The water tank of a window robot needs a closure that can't leak when the robot hangs at any angle, and can't be lost from an upstairs window.

Datum is the outer face of the shell, which is 2 mm thick. The tank's neck, bore 8 mm, stands in a 12.2 mm hole in the shell. Its mouth is 0.2 mm below the face and its bore ends 4.8 mm below. A second hole, 3 mm across, lies 18 mm from the neck's centre; behind it there is a free pocket, 6.5 mm wide, down to 4.5 mm below the face.

Users open it with wet fingers at every filling. The water may hold a little cleaner. Quantity: 60,000 a year.

Plug, strap and anchor are one silicone moulding, since all three need to bend or squeeze.

The shank is 8.5 mm in an 8 mm bore, so it seals by 0.25 mm all round. It is hollow, which lets it give under a finger's push, and its end tapers to find the hole. The mould parts under the cap, so no flash crosses the sealing face.

A 15 mm cap, 1.5 mm thick, covers the 12.2 mm hole in the shell. A round tab reaches 4 mm beyond it for wet fingers.

A strap 3 mm wide leads to the second hole, 18 mm away. There a mushroom head of 4.8 mm is pushed through the 3 mm hole and opens behind the 2 mm wall. It ends 4.2 mm below the face, inside the pocket.

The part in FreeCAD (millimetres):

```python
"""Filler plug."""

import FreeCAD as App
import Part
from FreeCAD import Vector

WALL = 2
FILLER_D = 8
TETHER = 18


def turned(*corners):
    """A section (radius, height) revolved about Z."""
    points = [Vector(radius, 0, height) for radius, height in corners]
    face = Part.Face(Part.makePolygon(points + points[:1]))
    return face.revolve(Vector(0, 0, 0), Vector(0, 0, 1), 360)


tether_end = Vector(TETHER, 0, 0)

cap = Part.makeCylinder(FILLER_D / 2 + 3.5, 1.5)
tab = Part.makeCylinder(3.5, 1.5, Vector(-8, 0, 0))  # tab to lift it by
strap = Part.makeBox(TETHER, 3, 1.5, Vector(0, -1.5, 0))
# half a turn puts the cylinder's seam inside the strap
end = Part.makeCylinder(3, 1.5, tether_end).rotated(tether_end, Vector(0, 0, 1), 180)

skirt = turned((FILLER_D / 2 + 0.25, 0), (FILLER_D / 2 + 0.25, -4.5), (FILLER_D / 2 - 0.3, -5.5), (FILLER_D / 2 - 1.2, -5.5), (FILLER_D / 2 - 1.4, 0))
# its mushroom head stays behind the shell
head = turned((0, 0), (1.55, 0), (1.55, -WALL), (2.4, -WALL), (2.4, -WALL - 0.7), (1, -WALL - 2.2), (0, -WALL - 2.2)).translated(tether_end)

plate = cap.multiFuse([tab, strap, end]).removeSplitter()
result = plate.multiFuse([skirt, head]).removeSplitter()
Part.show(result)
```
